On the side of a pump's 400 V motor, this enclosure covers the terminals, takes in the supply cable from below and carries a metal lid with an hour meter that reaches 13 mm in past the rim. The motor has a flat, bare pad, 82 mm along the shaft by 76 mm high, and from its centre come four M4 threads 10 mm deep at ±33 mm along and ±28 mm up, a 65 × 2.5 mm O-ring, and a terminal board of 44 × 22 mm, 22 mm high, with an earth terminal of 9 mm diameter 24 mm from the centre. The cable gland is M16 × 1.5, the lid needs an earth lead from the enclosure, the pump's frame ends 72 mm to one side of the centre, and 1,000 a year will stand indoors at 5 to 40 °C.

The terminals inside are live at 400 V, so the box must be closed, earthed and roomy enough to wire. It is gravity die cast in A356, machined and powder coated; a pressure die would be hard to repay at 1,000 a year.

The box is 124 × 132 mm and 49 mm deep, with 4 mm walls. Inside and outside both taper 1° towards the floor, so the casting leaves the die and the wall stays even. The pad for the gland runs up to the rim, which avoids an undercut, and thickens the wall to about 6 mm for the M16 gland.

A 60 mm window in the floor clears the terminal board and the motor's earth terminal. Round it, a 1.9 mm deep groove squeezes the O-ring 24%. The machined face outside the groove stays unpainted and earths the box to the motor.

Solid corners take the lid's M4 screws. A separate boss, 8 mm high, takes the M4 screw of the lid's earth lead; its thread is blind, so the floor stays closed.

CAD program (OpenSCAD, mm):

```openscad
// Terminal box. The origin is the centre of the motor's pad; z points away
// from the motor, y up and x along the shaft, away from the pump's frame.

$fn = 128;
eps = 0.01;

STOCK = 1;
DRAFT = 1;
RIB_DRAFT = 2;
THREAD_PITCH = 0.7;  // M4
THREAD_L = 11;       // M4
CLEAR = 4.5;         // M4
COUNTERBORE = 14;    // faces the earth boss
CORD = 2.5;
GROOVE_WIDTH = 3.4;
GROOVE_DEPTH = 1.9;
BOX_RING = 65;
BOX_L = 124;
BOX_H = 132;
BOX_DEPTH = 49;
BOX_WALL = 4;
BOX_WINDOW = 60;
GLAND_D = 16;
GLAND_X = -38;
GLAND_Z = 31;
GLAND_FACE = 68;
EARTH_AT = [22, -46];
EARTH_Z = 12;
EARTH_DEPTH = 7;
BOX_CORNER = 4;

function corners(width, height, centre = [0, 0]) =
    [for (s = [[1, 1], [-1, 1], [-1, -1], [1, -1]])
        [centre.x + s.x * width / 2, centre.y + s.y * height / 2]];

BOX_SCREWS = corners(66, 56);
LID_SCREWS = corners(BOX_L - 14, BOX_H - 14);

// A rounded rectangle extruded from z0 to z1, narrowing by its draft,
// with an optional fillet round the end at z1.
module prism(width, height, r, z0, z1, taper = 0, fillet = 0, centre = [0, 0]) {
    way = sign(z1 - z0);
    steps = fillet > 0 ? 16 : 0;
    arc_z = z1 - way * fillet;
    arc_r = r - abs(arc_z - z0) * tan(taper) - fillet / cos(taper);
    outline = [
        [0, z0],
        [r, z0],
        for (k = [0 : steps])
            let (a = taper + (90 - taper) * k / max(steps, 1))
                [arc_r + fillet * cos(a), arc_z + way * fillet * sin(a)],
        [0, z1]
    ];
    hull()
        for (c = corners(width - 2 * r, height - 2 * r, centre))
            translate(c) rotate_extrude() polygon(outline);
}

module boss(r, z0, z1, taper = RIB_DRAFT) {
    translate([0, 0, z0])
        cylinder(r1 = r, r2 = r - (z1 - z0) * tan(taper), h = z1 - z0);
}

module hole(d, z0, z1, places = [[0, 0]]) {
    for (p = places)
        translate([p.x, p.y, min(z0, z1)]) cylinder(d = d, h = abs(z1 - z0));
}

// A blind thread, drilled two pitches deeper.
module tapped(d, z0, z1, places) {
    hole(d, z0 + eps, z1, places);
    hole(d - THREAD_PITCH, z0 + eps, z1 - 2 * THREAD_PITCH, places);
}

module ring_groove(ring) {
    difference() {
        hole(ring + CORD + GROOVE_WIDTH, -eps, GROOVE_DEPTH);
        hole(ring + CORD - GROOVE_WIDTH, -1, GROOVE_DEPTH + 1);
    }
}

module box_room() {
    difference() {
        prism(BOX_L - 2 * BOX_WALL, BOX_H - 2 * BOX_WALL, 3,
              BOX_DEPTH + STOCK, BOX_WALL, DRAFT, fillet = 2);
        for (c = corners(BOX_L - 6, BOX_H - 6))
            prism(20, 20, 6, 0, BOX_DEPTH + 2 * STOCK, DRAFT, centre = c);
        translate(EARTH_AT) boss(6, 0, EARTH_Z + STOCK);
    }
}

module box_outside() {
    intersection() {
        union() {
            prism(BOX_L, BOX_H, BOX_CORNER, BOX_DEPTH + STOCK, -STOCK, DRAFT, fillet = 2.5);
            prism(28, 6, 1.5, BOX_DEPTH + STOCK, GLAND_Z - 14, DRAFT,
                  centre = [GLAND_X, 1.5 - GLAND_FACE]);
        }
        cylinder(d = 400, h = BOX_DEPTH);
    }
}

difference() {
    box_outside();
    box_room();
    boss(BOX_WINDOW / 2, -STOCK, BOX_WALL + eps, 3);
    hole(CLEAR, -eps, BOX_WALL + eps, BOX_SCREWS);
    ring_groove(BOX_RING);  // the bare face round it earths the box to the motor
    tapped(4, BOX_DEPTH, BOX_DEPTH - THREAD_L, LID_SCREWS);
    hole(COUNTERBORE, EARTH_Z, BOX_DEPTH + eps, [EARTH_AT]);
    tapped(4, EARTH_Z, EARTH_Z - EARTH_DEPTH, [EARTH_AT]);
    translate([GLAND_X, -GLAND_FACE, GLAND_Z]) rotate([90, 0, 0]) {
        hole(60, 0, 5);
        hole(GLAND_D, eps, -10);
    }
}
```
